The carriages of a camera slider roll in V tracks, and each roller needs a running surface round its ball bearing. The bearing is 4 x 11 x 4 mm; its outer ring shows from 8.1 to 11 mm diameter on each face.

The track is 3 mm deep, 7.6 mm wide at the mouth and 1.6 mm at the floor, with 45 degree flanks. The bearing's axis stands upright, 5 mm from the face that the track is cut in, and its middle is level with the track's. On one side of each carriage the rollers sit on a bar, which two set screws push out towards the track to take up the play. At full reach a roller carries about 70 N along its axis, up or down.

It has to run quietly and without play at up to 150 mm/s, on anodised aluminium, dry and ungreased, from 0 to 40 °C. Rollers of another carriage pass at a level 10.5 mm away. Eight a slider makes 12,000 a year.

Quiet, dry running on an anodised track points to plastic, and acetal slides and wears well without grease. At 12,000 a year a mould pays, so the tyre is moulded straight over the bearing and needs no press fit.

Load along the axis would push a plain ring off its bearing. A lip 1.5 mm thick on each side prevents that. Its 9.6 mm opening overlaps the outer ring by 0.7 mm and stays clear of the shield. At the bearing's edge the tread's bevel leaves 1.35 mm of the lip, so 70 N shears it with about 70 / (π x 11 x 1.35) = 1.5 MPa.

The tread is 7 mm wide, with 45 degree flanks and a 2.6 mm flat at the crest. The crest is 15.1 mm across, which presses the flanks 0.05 mm into the track and leaves 0.45 mm to its floor, so only the flanks touch. The gate must stay off the flanks, and the lip's face is only 0.55 mm wide, too narrow for it. It goes on the flat at the crest, which touches nothing, and is trimmed to stand no more than 0.2 mm proud.

CAD program (CadQuery, mm):

```python
"""Roller tyre. Moulded over its bearing, with a lip on each side of it."""

import cadquery as cq

TYRE_D = 15
TYRE_W = 7
TYRE_FLAT = 2.6
TYRE_LIP_D = 9.6
TYRE_SQUEEZE = 0.05  # preload in the track
ROLLER_BEARING = (4, 11, 4, 6.2)


def turned(*profile):
    """A body of revolution from (diameter, z) corners."""
    return (
        cq.Workplane("XZ")
        .polyline([(d / 2, z) for d, z in profile])
        .close()
        .revolve(360, (0, 0), (0, 1))
    )


_, bore, width, _ = ROLLER_BEARING
crest = TYRE_D + 2 * TYRE_SQUEEZE
half = [
    (crest, TYRE_FLAT / 2),
    (crest - (TYRE_W - TYRE_FLAT), TYRE_W / 2),
    (TYRE_LIP_D, TYRE_W / 2),
    (TYRE_LIP_D, width / 2),
    (bore, width / 2),
]

result = turned(*half, *[(d, -z) for d, z in half[::-1]])
```
